A combat robot's arm is thrown up by springs round its pivot, and this is the right-hand one. It must give 3.2 N m with the arm wound down and still about 0.3 N m after the arm has risen 90°. It surrounds a fixed 19 mm tube, between 18 and 40 mm from the robot's centreline. One end pushes the arm at a 6 mm sleeve, 43 mm from the tube's axis, 18 to 22 mm from the centreline and, with the arm 70° above level, 62° above rearward. The other end is held by a 6 mm bolt shank that points rearward from the tube at 42.7 mm, 9.5 to 14.5 mm from the axis, with a pocket round it out to 50 mm. The arm is wound down again after each shot. We need three a year.

Falling from 3.2 to 0.3 N m over 90° asks for about 32 N mm per degree. Music wire of 3 mm on a 23.5 mm mean diameter, with 5.9 turns, gives 206,000 × 3.98 / (π × 23.5 × 5.90) = 1,880 N mm per radian, or 33 per degree; the flexing leg brings it to about 32.

The stress wound down is 32 × 3,200 / (π × 27) = 1,207 MPa, under the 1,290 allowed for this wire.

The coil is loaded in the direction that closes it, so it shrinks. Free, its bore is 20.5 mm, and with the arm 70° above level 20.2 mm; wound down it is about 19.5, still clear of the tube. The free turns stand 0.14 mm apart, which leaves room for the 0.28 of a turn that winding adds.

A straight 44 mm leg reaches past the arm's sleeve. The other end bends a quarter turn under the bolt and runs on 6 mm, so that it can't slip off.

The model shows the spring's free shape, with the leg at 54° above rearward. With the arm 70° above level it must already be wound up 30°: in fitting, the leg is drawn forward to 84° and the arm's sleeve put in behind it. That gives 100 × 32 = 3,200 N mm with the arm wound down, and 10 × 32 = 320 after 90° of rise. A spring made to the fitted shape would give only 70 × 32 = 2,240 N mm with the arm wound down, 1 N m too little, and nothing once the arm has risen 70°.

The model, in CadQuery:

```python
"""Right torsion spring in its free shape; fitted, it is wound up 30 degrees with the arm 70 degrees above level.
x runs out from the robot's centreline along the tube's axis, y rearward, z up."""

from math import acos, atan2, cos, degrees, hypot, radians, sin
import cadquery as cq

SHOULDER_D = 6
WIRE, COIL_R, COIL_PITCH, COIL_TURNS, COIL_FROM = 3, 11.6, 3.1, 6, 19.7  # music wire EN 10270-1 DH: 1200 MPa armed, of 1290 allowed
PRELOAD = 30  # degrees that the spring is wound up with the arm raised
LEG_LENGTH, HOOK_LENGTH = 44, 6
HOOK_R = (SHOULDER_D + WIRE) / 2
ARM_RAISED = 70
BEAM_UNDER = 22
BEAM_BACK = 42
BOLT_LINE = (BEAM_UNDER + BEAM_BACK) / 2
LEG_BOLT = (29, BOLT_LINE)
LEG_ANGLE = 180 - ARM_RAISED - degrees(atan2(LEG_BOLT[1], LEG_BOLT[0]) + acos((COIL_R + HOOK_R) / hypot(*LEG_BOLT)))
COIL_ARC = 360 * COIL_TURNS + LEG_ANGLE

# The sizes above are as fitted with the arm raised; free, the same wire lies unwound in the same coil length
FREE_ANGLE, FREE_ARC = LEG_ANGLE - PRELOAD, COIL_ARC - PRELOAD
FREE_R, FREE_PITCH = COIL_R * COIL_ARC / FREE_ARC, COIL_PITCH * COIL_ARC / FREE_ARC


def polar(radius, angle):
    return radius * cos(radians(angle)), radius * sin(radians(angle))


def spring_path():
    """The right spring's wire about the x axis: leg, coil, the hook round the anchor bolt and its tail."""
    count = 2 * COIL_TURNS
    arc = FREE_ARC / count
    rise = FREE_PITCH * arc / 360
    turn = cq.Wire.makeHelix(FREE_PITCH, rise, FREE_R, lefthand=True)
    turns = []
    for k in range(count):
        axis = cq.Plane((COIL_FROM + k * rise, 0, 0), (0, *polar(1, FREE_ANGLE - k * arc)), (1, 0, 0))
        turns += turn.moved(cq.Location(axis)).Edges()

    coil_start = cq.Vector(COIL_FROM, *polar(FREE_R, FREE_ANGLE))
    coil_end = cq.Vector(COIL_FROM + count * rise, FREE_R, 0)
    leg = cq.Edge.makeLine(coil_start + cq.Vector(0, *polar(LEG_LENGTH, FREE_ANGLE + 90)), coil_start)
    heading, aside = cq.Vector(0, 0, -1), cq.Vector(1, 0, 0)
    hook_end = coil_end + (heading + aside) * HOOK_R
    hook = cq.Edge.makeTangentArc(coil_end, heading, hook_end)
    tail = cq.Edge.makeLine(hook_end, hook_end + aside * HOOK_LENGTH)
    return [leg, *turns, hook, tail]


path = spring_path()
leg = path[0]
spring = (
    cq.Workplane(cq.Plane(leg.startPoint(), normal=leg.tangentAt(0)))
    .circle(WIRE / 2)
    .sweep(cq.Wire.assembleEdges(path), transition="transformed")
)

result = spring
```
